- One of two long members of a wheeled base that carries a lifting arm. The same piece must serve left and right.
- Datum: x rearward from a line 70 ahead of the front castor's stem, heights from the floor.
- Front castor: seat 108 high at x = 70. Its M12 stem is 45 long and takes a nut 14.4 high on top.
- Cross members, 30 high and centred at 123, butt on the inner face at x = 70 and 288.
- Rear castor: its carrier lies on the member's top, 56 high, from x = 640. The castor sweeps 49 round its stem at x = 771.
- Cover pillars stand on top at x = 125, 255 and 600, held by 3.5 self-tapping screws from below. A foot guard takes M3 screws in the outer face at x = 215 and 280, 123 high.
- Behind x = 530 nothing may stand above 69.
- Load: 610 N up at the rear wheel, x = 752.
- Indoors, wiped down. 40 a year.

The member has to drop from the front castor's height to a low leg, so I bend one tube, which needs no mitred welds in the loaded leg. The castor's stem sets the depth: 45 less the nut's 14.4 leaves 30 for the tube.

A 30 × 30 × 3 square tube in S235 gives flat faces for the cross members. At the rear one the moment is 610 N × 464 mm = 283 Nm, about 115 MPa against 235.

Two 30° bends on a 90 radius take the centre line from 123 down to 41. The first starts at x = 306, just behind the rear cross member's face at 303, so that joint stays flat. The tube ends at 688, clear of the castor's sweep.

An 18 hole at x = 70 leaves room for a spacer round the stem. The guard's M3 holes go through both side walls, so one drilled tube fits either side.

The model, in CadQuery:

```python
"""Side tube."""

import math
import cadquery as cq

TUBE = 30
TUBE_WALL = 3
FRAME_Z = 123
LEG_Z = 41
TUBE_FRONT, KNEE_X, KNEE_ANGLE, KNEE_R, TUBE_END = 48, 330, 30, 90, 688
FRONT_CASTOR = dict(x=70, top=FRAME_Z - TUBE / 2, d=100, trail=-28, wheel=14, body=17, stem=12, reach=45)
PILLARS_X = (125, 255, 600)
SKIRT_SCREWS_X = (215, 280)


def tan(degrees):
    return math.tan(math.radians(degrees))


CLEAR = {3: 3.4, 4: 4.5, 5: 5.5, 6: 6.6, 8: 9, 10: 11, 12: 12.5}

ANKLE_X = KNEE_X + (FRAME_Z - LEG_Z) / tan(KNEE_ANGLE)

# Each bend starts and ends this far from its corner
back = KNEE_R * tan(KNEE_ANGLE / 2)
dx = back * math.cos(math.radians(KNEE_ANGLE))
dz = back * math.sin(math.radians(KNEE_ANGLE))

path = (
    cq.Workplane("XZ")
    .moveTo(TUBE_FRONT, FRAME_Z)
    .lineTo(KNEE_X - back, FRAME_Z)
    .tangentArcPoint((KNEE_X + dx, FRAME_Z - dz), relative=False)
    .lineTo(ANKLE_X - dx, LEG_Z + dz)
    .tangentArcPoint((ANKLE_X + back, LEG_Z), relative=False)
    .lineTo(TUBE_END, LEG_Z)
    .wire()
)


def bar(size, radius):
    """A solid square bar with rounded corners along the path."""
    section = cq.Sketch().rect(size, size).vertices().fillet(radius)
    return cq.Workplane("YZ", origin=(TUBE_FRONT, 0, FRAME_Z)).placeSketch(section).sweep(path)


tube = bar(TUBE, 4).cut(bar(TUBE - 2 * TUBE_WALL, 4 - TUBE_WALL))

castor_hole = cq.Workplane("XY").center(FRONT_CASTOR["x"], 0).circle(18 / 2).extrude(FRAME_Z + TUBE)
pillar_holes = (
    cq.Workplane("XY")
    .pushPoints([(x, 0) for x in PILLARS_X])
    .circle(CLEAR[4] / 2)
    .extrude(FRAME_Z + TUBE)
)
skirt_holes = (
    cq.Workplane("XZ")
    .pushPoints([(x, FRAME_Z) for x in SKIRT_SCREWS_X])
    .circle(3 / 2)  # M3
    .extrude(TUBE, both=True)
)

result = tube.cut(castor_hole).cut(pillar_holes).cut(skirt_holes)
```
